Both ends of an air cylinder need closing, ideally with one part. Datum: the body's end face and the bore's axis, outward positive.

- Body: 70.4 mm square, symmetric about a diagonal, its centre 2.5 mm off the bore each way. Bore 50, its mouth flared to 51.4 over the first 1.2 mm. Four M6 threads on a 52 mm square, for M6 × 16 screws. A 4 mm air hole, 28 mm sideways and 8.7 mm down, must open into your inside and be sealed by a 60 × 2 O-ring.
- Spring: 39.5 mm outside, its end at +38, pushing 340 N.
- An M6 screw on the axis holds the spring's cup, which comes out to +28.5, or to +29 with the piston's rim on its stop. A nut outside has a 15 × 5 spigot, a 24.2 mm base and an 18 × 2 O-ring.
- Piston: its rim, 42 to 48 mm across, must be stopped at -1.5.

Air can push outward with 1,650 N. It may be dropped in its carton. Build 12,000 a year.

A dome with a square flange, ribs and several seats is a casting, and 12,000 a year pays for a die. It is A380, machined at the seal faces and thread, then painted.

The O-ring's groove is centred on the square, not on the bore, so one circle encloses both the bore's mouth and the air hole. A crescent, 4.2 mm deep and cored inside that circle, leads the hole into the dome. The outline's diagonal symmetry lets the same cap fit either end.

Six ribs inside guide the spring on a circle that narrows from 43.7 to 41.5 mm. They run on 1.5 mm into the bore, where their last 0.3 mm, past the flared mouth, centres the cap at 49.8 mm, and their ends stop the piston's rim.

The dome's wall is about 3 to 4 mm. A central post carries 9 mm of M6 thread and ends at 29.5 mm, 1 mm clear of the cup, or 0.5 mm with the piston's rim on its stop. A well outside takes the nut's spigot.

The part in build123d (millimetres):

```python
"""Cap."""

from math import cos, hypot, radians, sin, tan
from build123d import *

NEAR_SIDE = 32.7  # to the top and to the back
FAR_SIDE = 37.7  # to the port face and to the underside
MIDDLE = (FAR_SIDE - NEAR_SIDE) / 2  # the square's centre lies this far toward the ports, and down
SHELF_X, SHELF_DEPTH, SHELF_RUN = 22.2, 1.9, 0.9
BACK_R, FOOT_R, SHELF_R, STEP_R = 10.5, 8.5, 3, 0.5
SCREW_PITCH = 52
CAST_R = 0.8  # inside corners of the die castings
FLANGE_DRAFT, FLANGE_EDGE_R, FLANGE_STEP_R = 1.5, 1, 1.5
FLANGE_THICK, FLANGE_RIM = 10.4, (52, 7.5)  # at the dome; radius and thickness beyond the corners
DOME_FOOT, DOME_WAIST, DOME_SHOULDER = (27.9, 10), (26.8, 25), (24.3, 41)  # radius and height
DOME_FOOT_R, DOME_EDGE_R = 2, 3.5
BOSS_D, BOSS_FOOT_D, BOSS_TOP = 24.8, 28, 44
SCOOP_PATH_R, SCOOP_HALF, SCOOP_FLOOR, SCOOP_RISE = 31.3, 4.8, 7, 7  # an elliptic hollow round the port side and underside
SCOOP_BLEND = 1  # along its outer rim
SCOOP_RUN_OUT = ((31, 8, 5.1), (30.3, 16, 6.1), (29.5, 24, 7.5), (28.8, 33, 8.8))  # x, y and half width, up to the shelf
COUNTERBORE_D, CLEARANCE_D, SCREW_SEAT, CORE_DRAFT = 11.6, 6.6, 3, 4
ROOM_MOUTH_R, ROOM_FLOOR_R, ROOM_DEPTH = 25, 21.6, 38
WELL_D, WELL_FLOOR, POST_D, POST_FOOT_D, POST_END = 16.6, 38.5, 11, 20, 29.5
CAP_RIBS, CAP_RIB, CAP_RIB_R, CAP_RIB_DRAFT = 6, 2.8, 21.3, 1.6  # guide the spring
CRESCENT_R, CRESCENT_DEPTH = 28.2, 4.2  # cores the flange inside the O-ring, and opens the gallery into the dome
CORE_HOLES, CORE_HOLE_D, CORE_HOLE_DEPTH = ((-14.4, 28.4), (17.8, 28.8), (33.9, -19.5)), 3.6, 5.6  # and outside it
LUG_LENGTH, PILOT_D = 1.5, 49.8  # the ribs run on into the bore
FACE_GLAND_DEPTH = 1.5
FACE_GLAND_WIDTH = 2.7
NUT_GLAND_D = 22.2
CAP_GLAND_D = 64.4


def slope(angle):
    return tan(radians(angle))


def polar(radius, angle):
    return radius * cos(radians(angle)), radius * sin(radians(angle))


SCREW_HOLES = [(MIDDLE + i * SCREW_PITCH / 2, -MIDDLE + j * SCREW_PITCH / 2) for i, j in ((-1, 1), (1, 1), (1, -1), (-1, -1))]
CAP_RIB_START = -45  # on the diagonal, so that no rib covers the gallery
ABOVE = (Align.CENTER, Align.CENTER, Align.MIN)


def outline(corners, plane=Plane.XY):
    """A closed outline through (u, v) or (u, v, corner radius)."""
    with BuildSketch() as shape:
        with BuildLine():
            Polyline([c[:2] for c in corners], close=True)
        make_face()
        for u, v, r in (c for c in corners if len(c) == 3):
            fillet(shape.vertices().sort_by_distance((u, v, 0))[0], r)
    return plane * shape.sketch


def turned(corners):
    """The solid of revolution about z of an outline in (radius, z)."""
    with BuildPart() as solid:
        revolve(outline(corners, Plane.XZ), Axis.Z)
    return solid.part


def square_section(step_r):
    """Outline of body and cap. It is symmetric about a diagonal, so that one cap fits both ends."""
    shelf = NEAR_SIDE - SHELF_DEPTH
    upper = [(SHELF_X, NEAR_SIDE, step_r), (SHELF_X + SHELF_RUN, shelf, STEP_R), (FAR_SIDE, shelf, SHELF_R)]
    lower = [(-v, -u, r) for u, v, r in reversed(upper)]
    return outline([(-NEAR_SIDE, NEAR_SIDE, BACK_R), *upper, (FAR_SIDE, -FAR_SIDE, FOOT_R), *lower][::-1])


def cap_scoop():
    """The crescent that runs round the dome and widens toward both shelves."""
    side = [(x, y, 0, half) for x, y, half in reversed(SCOOP_RUN_OUT)]
    turn = [(*polar(SCOOP_PATH_R, a), a, SCOOP_HALF) for a in range(0, -91, -15)]
    under = [(-y, -x, -90, half) for x, y, half in SCOOP_RUN_OUT]
    with BuildPart() as scoop:
        for x, y, angle, half in side + turn + under:
            with BuildSketch(Plane((x, y, SCOOP_FLOOR + SCOOP_RISE), (0, 0, 1), (*polar(1, angle - 90), 0))):
                Ellipse(SCOOP_RISE, half)
        loft()
    return scoop.part


def cap_flange():
    """The square plate with its coned face, the blend into the dome, and the crescent."""
    foot, top = DOME_FOOT[0] + 0.1, FLANGE_THICK + 3
    crown = turned([(0, 0), (FLANGE_RIM[0], 0), FLANGE_RIM, (foot, FLANGE_THICK, DOME_FOOT_R), (foot - 1, top), (0, top)])
    scoop = cap_scoop()
    with BuildPart() as flange:
        extrude(square_section(FLANGE_STEP_R), amount=top + 1, taper=FLANGE_DRAFT)
        add(crown, mode=Mode.INTERSECT)
        face = flange.faces().filter_by(GeomType.CONE).sort_by(SortBy.AREA)[-1]
        fillet(face.outer_wire().edges(), FLANGE_EDGE_R)
        add(scoop, mode=Mode.SUBTRACT)
        fillet(flange.edges().filter_by(GeomType.BSPLINE).sort_by(SortBy.LENGTH)[-1], SCOOP_BLEND)
    return flange.part


def cap_ribs():
    """Six ribs that guide the spring, before their ends are cut to the pilot. CAP_RIB_R is to their inner faces at mid-height."""
    height, width = ROOM_DEPTH + LUG_LENGTH + 1, CRESCENT_R / 2
    lean = height * slope(CAP_RIB_DRAFT)
    with BuildPart() as ribs:
        with PolarLocations(CAP_RIB_R + width / 2, CAP_RIBS, CAP_RIB_START), Locations((0, 0, height / 2 - LUG_LENGTH)):
            Wedge(width, height, CAP_RIB, -lean, -lean, width, CAP_RIB + lean, rotation=(90, 0, 0))
    return ribs.part


def cap_cores(stock=0):
    """All that the die's core takes out from the seal face: spring room, crescent and six small holes."""
    lean = slope(CORE_DRAFT)
    room = turned([
        (0, -stock), (ROOM_MOUTH_R + stock * lean, -stock), (ROOM_FLOOR_R, ROOM_DEPTH, 1.5), (POST_FOOT_D / 2, ROOM_DEPTH, 1),
        (POST_D / 2 + 0.4, ROOM_DEPTH - 3.5, 1.5), (POST_D / 2, POST_END, CAST_R), (0, POST_END)])
    crescent, hole = (
        turned([(0, -stock), (r + stock * lean, -stock), (r - depth * lean, depth, CAST_R), (0, depth)])
        for r, depth in ((CRESCENT_R, CRESCENT_DEPTH), (CORE_HOLE_D / 2, CORE_HOLE_DEPTH)))
    ribs = cap_ribs()
    with BuildPart() as cores:
        add(room)
        with Locations((MIDDLE, -MIDDLE)):
            add(crescent)
        add(ribs, mode=Mode.SUBTRACT)
        flanks = cores.faces().filter_by(GeomType.PLANE).filter_by(lambda f: abs(f.normal_at().Z) < 0.1)
        fillet([e for e in flanks.edges() if e.center().Z > 0.1 and hypot(e.center().X, e.center().Y) > CAP_RIB_R + 0.1], 0.6)
        with Locations([*CORE_HOLES, *((-y, -x) for x, y in CORE_HOLES)]):
            add(hole)
    return cores.part


def cap_dome():
    with BuildPart() as dome:
        with BuildSketch(Plane.XZ) as section:
            with BuildLine():
                ThreePointArc(DOME_FOOT, DOME_WAIST, DOME_SHOULDER)
                Polyline(DOME_SHOULDER, (BOSS_FOOT_D / 2, DOME_SHOULDER[1] + 0.4), (BOSS_D / 2, BOSS_TOP), (0, BOSS_TOP), (0, 1), (DOME_FOOT[0] + 0.5, 1), DOME_FOOT)
            make_face()
            for corner in (DOME_SHOULDER, (BOSS_FOOT_D / 2, DOME_SHOULDER[1])):
                fillet(section.vertices().sort_by_distance((*corner, 0))[0], DOME_EDGE_R)
        revolve(axis=Axis.Z)
    return dome.part


gland_r, gland_floor, lean = NUT_GLAND_D / 2, BOSS_TOP - FACE_GLAND_DEPTH, slope(CORE_DRAFT)
well = turned([
    (0, WELL_FLOOR), (WELL_D / 2 - (gland_floor - WELL_FLOOR) * lean, WELL_FLOOR, CAST_R), (WELL_D / 2, gland_floor), (gland_r, gland_floor), (gland_r, BOSS_TOP), (0, BOSS_TOP)])
screw_hole = turned([
    (0, 0), (CLEARANCE_D / 2, 0), (CLEARANCE_D / 2 + SCREW_SEAT * lean, SCREW_SEAT), (COUNTERBORE_D / 2 - (FLANGE_THICK - SCREW_SEAT) * lean, SCREW_SEAT),
    (COUNTERBORE_D / 2, FLANGE_THICK), (COUNTERBORE_D / 2 + 0.5, DOME_WAIST[1] + 10), (0, DOME_WAIST[1] + 10)])
flange, dome, cores = cap_flange(), cap_dome(), cap_cores()
lugs = cap_ribs() & turned([(0, -LUG_LENGTH), (PILOT_D / 2, -LUG_LENGTH), (PILOT_D / 2, 0), (0, 0)])
with BuildPart() as cap:
    add([flange, dome])
    add([cores, well], mode=Mode.SUBTRACT)
    add(lugs)
    Cylinder(3, BOSS_TOP, align=ABOVE, mode=Mode.SUBTRACT)  # M6 for the loading screw
    with Locations(SCREW_HOLES):
        add(screw_hole, mode=Mode.SUBTRACT)
    # The O-ring is centred on the square, so that it encloses the gallery too
    with BuildSketch(), Locations((MIDDLE, -MIDDLE)):
        Circle(CAP_GLAND_D / 2)
        Circle(CAP_GLAND_D / 2 - FACE_GLAND_WIDTH, mode=Mode.SUBTRACT)
    extrude(amount=FACE_GLAND_DEPTH, mode=Mode.SUBTRACT)

result = cap.part
```
